Please design the cap that holds a rubber mounting ring in place on an M4 stud. There are four on each cylinder, 2,400 a year.

Zero is the end of a steel sleeve round the stud, 6.9 mm outside and 4.2 mm inside. The cap must come to rest on it. Level with that end lies the rubber ring, 16 mm outside and 7 mm inside, which the cap has to press down evenly.

The stud's tip stands 7.4 mm beyond the sleeve. On top of the cap go a spring washer 9 mm across and 0.5 mm high as fitted, and an M4 nut 3.2 mm high.

The rubber pushes back with about 800 N, and the machine's thrust adds up to 491 N. The caps are visible in a clean machine, where hands reach past them.

A flat washer with the same hub thickness would do the job but leave a high, sharp rim where hands pass. I dome it: 3 mm thick at the hub, where the load gathers, falling to 1 mm at the rim.

The underside is flat and 16 mm across, so it covers the whole rubber ring and rests on the sleeve in the middle. The top flat is 9.5 mm across and seats the 9 mm spring washer fully. The hole is 4.3 mm for the M4 stud. With spring washer and nut on, 7.4 − 3 − 0.5 − 3.2 = 0.7 mm of stud still shows.

Every surface is round about one axis, so it is turned from bar and parted off in one setup, with no tooling to pay for. The material is 303 stainless, which turns freely and needs no plating in a clean machine.

CAD program (FreeCAD, mm):

```python
"""Domed washer."""

import math
import FreeCAD as App
import Part
from FreeCAD import Vector

ISOLATOR_D = 16
DOME_T, DOME_RIM, DOME_TOP_D, DOME_R, DOME_HOLE = 3, 1, 9.5, 8, 4.3

top = Vector(DOME_TOP_D / 2, 0, DOME_T)
rim = Vector(ISOLATOR_D / 2, 0, DOME_RIM)

# the dome bulges outwards from the chord between top and rim
chord = rim - top
sagitta = DOME_R - math.sqrt(DOME_R**2 - (chord.Length / 2) ** 2)
outward = Vector(-chord.z, 0, chord.x).normalize()
crown = (top + rim) * 0.5 + outward * sagitta

outline = Part.makePolygon([
    top,
    Vector(DOME_HOLE / 2, 0, DOME_T),
    Vector(DOME_HOLE / 2, 0, 0),
    Vector(ISOLATOR_D / 2, 0, 0),
    rim,
])
dome = Part.Arc(rim, crown, top).toShape()
profile = Part.Face(Part.Wire(outline.Edges + [dome]))
washer = profile.revolve(Vector(0, 0, 0), Vector(0, 0, 1), 360)

result = washer
Part.show(result)
```
